Design the spring that drives a hand-wound gramophone motor. It is wound from its inner end by an arbor, and its outer end pulls a barrel round.

- Delivers at least 1.0 N·m through the first 12.2 turns of running down, and no more than 2.5 N·m fully wound.
- Barrel: 80 mm bore, with 57.5 mm of straight wall between its end corner and its lid.
- Arbor: 16 mm across, with a lengthwise groove 4 mm wide and 2.8 mm deep to pull on.
- The barrel's wall carries a headed stud halfway along: neck 5.5 mm across, cap 7.5 mm across.
- A repairer must be able to change the spring without new barrel parts.
- It is wound for every record, for years, in a greased, closed barrel.
- Need: 300 a year, plus spares.

A strip gives the most turns when it fills about half of the free space. Between the 80 mm barrel and the 16 mm arbor there are 4,825 mm²; a strip 0.4 mm thick and 6 m long takes 2,400 mm². Geometry then allows about 24 turns, and I count on 20, well over the 12.2 asked. I expect 2.2 N·m at full wind and still 1.1 N·m after 14 turns, to be confirmed on a test stand.

The width is 57.15 mm, which leaves 0.35 mm in all on the straight wall.

The inner end is bent to a hook with a 1 mm inside radius that lies against the flank of the arbor's groove. The outer end has an 8.5 mm eye, which slips over the 7.5 mm cap and hangs on the neck, so the spring lifts off for repair.

It is spring steel strip, bought hardened and tempered, that lies straight when free. Its bending stiffness is 62,800 N·mm², so bent round the fully wound coil, 28.6 mm in radius, it gives the 2.2 N·m; a strip hardened as a coil would give less. Both ends are let down before the hook is bent and the eye pierced, because hard ends would crack there. The inner end is let down over its whole first turn, about 60 mm, and that turn is curled to a 9 mm inside radius; left straight, it would spring out toward the barrel's wall and the hook would miss the arbor.

The model, in CadQuery:

```python
"""Mainspring. Both ends are annealed after hardening."""

from math import asin, cos, degrees, radians, sin
import cadquery as cq


def polar(r, angle):
    return r * cos(radians(angle)), r * sin(radians(angle))


BARREL_D = 80
SPRING_W = 57.15
SPRING_T = 0.4
SPRING_R, SPRING_STEP, SPRING_HALF_TURNS, SPRING_TAIL, HOOK_R, HOOK_L = 9.2, 0.32, 82, 65, 1.2, 2
EYE_D = 8.5
EYE_DEPTH = 0.7
RIVET_ANGLE = 45
RIVET_NECK = (5.5, 0.8)
GROOVE_W = 4

EYE_ANGLE = RIVET_ANGLE - degrees((EYE_D - RIVET_NECK[0]) / BARREL_D)
HOOK_Y = (GROOVE_W - SPRING_T) / 2  # the hook lies against the flank of the arbor's groove
HOOK_ANGLE = degrees(asin((HOOK_Y + HOOK_R) / (SPRING_R - HOOK_R)))
HOOK_START = ((SPRING_R - HOOK_R) * cos(radians(HOOK_ANGLE)) - HOOK_L, HOOK_Y)
COIL_R, TAIL_R = SPRING_R + SPRING_STEP * SPRING_HALF_TURNS, (BARREL_D - SPRING_T) / 2
SPRING_BENDS = [(HOOK_R, 90 + HOOK_ANGLE), (SPRING_R, 180 - HOOK_ANGLE), *[(SPRING_R + SPRING_STEP * (k + 1), 180) for k in range(SPRING_HALF_TURNS)],
                ((COIL_R + TAIL_R) / 2, 180), (TAIL_R, SPRING_TAIL)]  # radius and sweep; it sits half wound


def arc_point(centre, r, angle):
    x, y = polar(r, angle)
    return centre[0] + x, centre[1] + y


# the strip's middle line after the hook's straight: centre, radius, start angle and end angle of each bend
arcs = []
end, angle = (HOOK_START[0] + HOOK_L, HOOK_Y), -90
for radius, sweep in SPRING_BENDS:
    centre = arc_point(end, -radius, angle)
    arcs.append((centre, radius, angle, angle + sweep))
    angle += sweep
    end = arc_point(centre, radius, angle)

# out along the outer side, back along the inner side
strip = (
    cq.Workplane("XY")
    .moveTo(HOOK_START[0], HOOK_Y - SPRING_T / 2)
    .lineTo(HOOK_START[0] + HOOK_L, HOOK_Y - SPRING_T / 2)
)
for centre, radius, a, b in arcs:
    r = radius + SPRING_T / 2
    strip = strip.threePointArc(arc_point(centre, r, (a + b) / 2), arc_point(centre, r, b))

centre, radius, a, b = arcs[-1]
strip = strip.lineTo(*arc_point(centre, radius - SPRING_T / 2, b))
for centre, radius, a, b in reversed(arcs):
    r = radius - SPRING_T / 2
    strip = strip.threePointArc(arc_point(centre, r, (a + b) / 2), arc_point(centre, r, a))

spring = (
    strip.lineTo(HOOK_START[0], HOOK_Y + SPRING_T / 2)
    .close()
    .extrude(SPRING_W / 2, both=True)
)

# the eye goes through the outermost turn only
eye = (
    cq.Workplane(
        cq.Plane(
            origin=(*polar(BARREL_D / 2 - EYE_DEPTH, EYE_ANGLE), 0),
            xDir=(0, 0, 1),
            normal=(*polar(1, EYE_ANGLE), 0),
        )
    )
    .circle(EYE_D / 2)
    .extrude(2 * EYE_DEPTH)
)

result = spring.cut(eye)
```
